- Squeezes a slit steel sleeve onto a motor shaft, so that the joint carries 1.5 N m without slip and can be undone.
- Sleeve: 12 mm outside, 8 mm bore, cut across by a 1 mm slit.
- Along the shaft it sits between a shoulder and a circlip, 12.1 mm apart.
- It turns at 3,000 rpm inside a 38.1 mm bore, and should not unbalance the rotor.
- One key, through a 6.8 mm wide opening, has to tighten it. The opening's axis crosses the shaft at a right angle, 10 mm to one side of its centre and 6 mm behind the shoulder.
- No loose piece may fall into the housing while the motor is changed.
- Yearly need: 3,000.

The key comes in 10 mm off centre, so a single tangential M5 screw can close a split ring. At 6.5 N m it pulls with about 6.5 / (0.2 × 0.005) = 6.5 kN. The joint should then hold around 12 N m, eight times the need; this is to be tested.

The collar is turned from toughened 42CrMo4, 32 mm across and 12 mm wide, to fill the space between shoulder and circlip. A 1.5 mm slit opens one side. The screw passes freely through the half above it and bites in the tapped half below.

The head sits in a 9 mm wide pocket, 5 mm above the slit's middle, and clears the surrounding bore by at least 1.6 mm. It is wider than the key opening, so it cannot be lost that way.

Slit and pocket take weight from one side. Two 5.5 mm holes through the other side make up for it.

The model, in OpenSCAD:

```openscad
// Clamp collar.

$fn = 96;
eps = 0.01;

LEAD = 0.5;  // chamfer of the collar's outer edges
CLEAR = 5.5;  // ISO 273, medium
PORT_OFFSET = 10;
COLLET_D = 12;
CLAMP_D = 32;
CLAMP_W = 12;
CLAMP_SLIT = 1.5;
CLAMP_SEAT = 5;
CLAMP_SINK_D = 9;
CLAMP_THREAD = 5;
// make up for slit and counterbore
BALANCE_D = 5.5;
BALANCE_R = 11.5;
BALANCE_AT = [162, 229];
BORE_LEAD = 0.3;

// The section that the collar is revolved from.
module half_section() {
    r = CLAMP_D / 2;
    bore = COLLET_D / 2;
    polygon([
        [r - LEAD, 0],
        [r, LEAD],
        [r, CLAMP_W - LEAD],
        [r - LEAD, CLAMP_W],
        [bore + BORE_LEAD, CLAMP_W],
        [bore, CLAMP_W - BORE_LEAD],
        [bore, BORE_LEAD],
        [bore + BORE_LEAD, 0]
    ]);
}

// Clamp screw along z, its head seated at z = 0 and open towards +x.
module clamp_screw() {
    hull()
        for (x = [0, CLAMP_SINK_D])
            translate([x, 0, 0])
                cylinder(d = CLAMP_SINK_D, h = CLAMP_D / 2);
    translate([0, 0, -CLAMP_SEAT])
        cylinder(d = CLEAR, h = CLAMP_SEAT + eps);
    translate([0, 0, -CLAMP_D])
        cylinder(d = CLAMP_THREAD, h = CLAMP_D);
}

module collar() {
    difference() {
        rotate_extrude() half_section();

        translate([PORT_OFFSET, CLAMP_SEAT, CLAMP_W / 2])
            rotate([-90, 0, 0])
                clamp_screw();

        translate([0, -CLAMP_SLIT / 2, -eps])
            cube([CLAMP_D, CLAMP_SLIT, CLAMP_W + 2 * eps]);

        for (a = BALANCE_AT)
            rotate([0, 0, a])
                translate([BALANCE_R, 0, -eps])
                    cylinder(d = BALANCE_D, h = CLAMP_W + 2 * eps);
    }
}

collar();
```
